- Closes an opening in a crawler's front deck, through which the drive gears are reached.
- Datum: middle of the opening, on the deck.
- Opening: 80 x 26, corners 8.5. M3 threads at (±45, ±15), for screws that enter by 4.5.
- Gasket: 2 mm soft rubber, open over 84.6 x 30.6, to be squeezed to 1.6.
- Above: the camera carrier comes down to 15 over the deck, or to 12 when a shock squeezes its rubber buffers, and must not touch.
- Beside: lift links from x ±63.5 outward, their nut heads from ±61.5.
- Sewage, 3 m of water, opened for service with a hex key.
- Yearly need: 60.

The carrier sets the height: at 11.5 mm the hatch leaves 3.5 mm under it, and still 0.5 mm when the buffers are squeezed. M3 x 16 screws then enter the deck by the 4.5 mm asked for. They are countersunk, so nothing stands up towards the carrier.

I mill it from 6061 plate and anodise it. The outline, 100 x 40 mm, gives the gasket a land of 8 mm at the ends and 5 mm along the sides, and keeps 11.5 mm from the links' nut heads.

Below the land a lip of 84 x 30 mm, 1.6 mm high, seats metal on metal. It stops the screws at the right squeeze of the rubber, and it centres the gasket with 0.3 mm of play.

The inside is hollowed to the size of the opening, down to a 3 mm top. Under 0.03 MPa that top sees about 0.5 x 0.03 x 26²/3² = 1.1 MPa.

The model, in FreeCAD:

```python
"""Hatch."""

import math

import FreeCAD as App
import Part
from FreeCAD import Vector

SIDES = (-1, 1)
CLEAR = {2: 2.4, 3: 3.4, 4: 4.5, 5: 5.5, 6: 6.6}
CORNER = 8.5  # deep milled pockets
GASKET_GAP = 1.6
HATCH_W = 100
HATCH_L = 40
HATCH_H = 11.5
HATCH_OPENING, HATCH_LIP = (80, 26), 2
HATCH_SCREWS = [(a * 45, b * 15) for a in SIDES for b in SIDES]


def drilled(point, d, depth):
    return Part.makeCylinder(d / 2, depth, point - Vector(0, 0, depth))


def coned(point, d, height):
    return Part.makeCone(d / 2 - height, d / 2, height, point - Vector(0, 0, height))


def sunk(point, m, depth):
    """A clearance hole for an ISO 10642 screw."""
    return drilled(point, CLEAR[m], depth).fuse(coned(point, 2.24 * m + 0.04, m))


def panel(box, radius, grow=0):
    """A rounded rectangle (u0, v0, u1, v1)."""
    u0, v0, u1, v1 = box
    u0, v0, u1, v1 = u0 - grow, v0 - grow, u1 + grow, v1 + grow
    r = radius + grow
    corners = [
        (u1 - r, v0 + r, 270),
        (u1 - r, v1 - r, 0),
        (u0 + r, v1 - r, 90),
        (u0 + r, v0 + r, 180),
    ]
    arcs = []
    for u, v, start in corners:
        angles = [math.radians(start + a) for a in (0, 45, 90)]
        arcs.append([Vector(u + r * math.cos(a), v + r * math.sin(a), 0) for a in angles])
    edges = []
    for i, points in enumerate(arcs):
        edges.append(Part.Arc(*points).toShape())
        edges.append(Part.LineSegment(points[2], arcs[(i + 1) % 4][0]).toShape())
    return Part.Face(Part.Wire(edges))


def centred(width, height):
    return -width / 2, -height / 2, width / 2, height / 2


plate = panel(centred(HATCH_W, HATCH_L), 3).extrude(Vector(0, 0, HATCH_H - GASKET_GAP))
plate.translate(Vector(0, 0, GASKET_GAP))
lip = panel(centred(*HATCH_OPENING), CORNER, HATCH_LIP).extrude(Vector(0, 0, GASKET_GAP))
pocket = panel(centred(*HATCH_OPENING), CORNER).extrude(Vector(0, 0, HATCH_H - 3))

hatch = plate.fuse(lip).cut(pocket)
for x, y in HATCH_SCREWS:
    hatch = hatch.cut(sunk(Vector(x, y, HATCH_H), 3, HATCH_H))

result = hatch.removeSplitter()
Part.show(result)
```
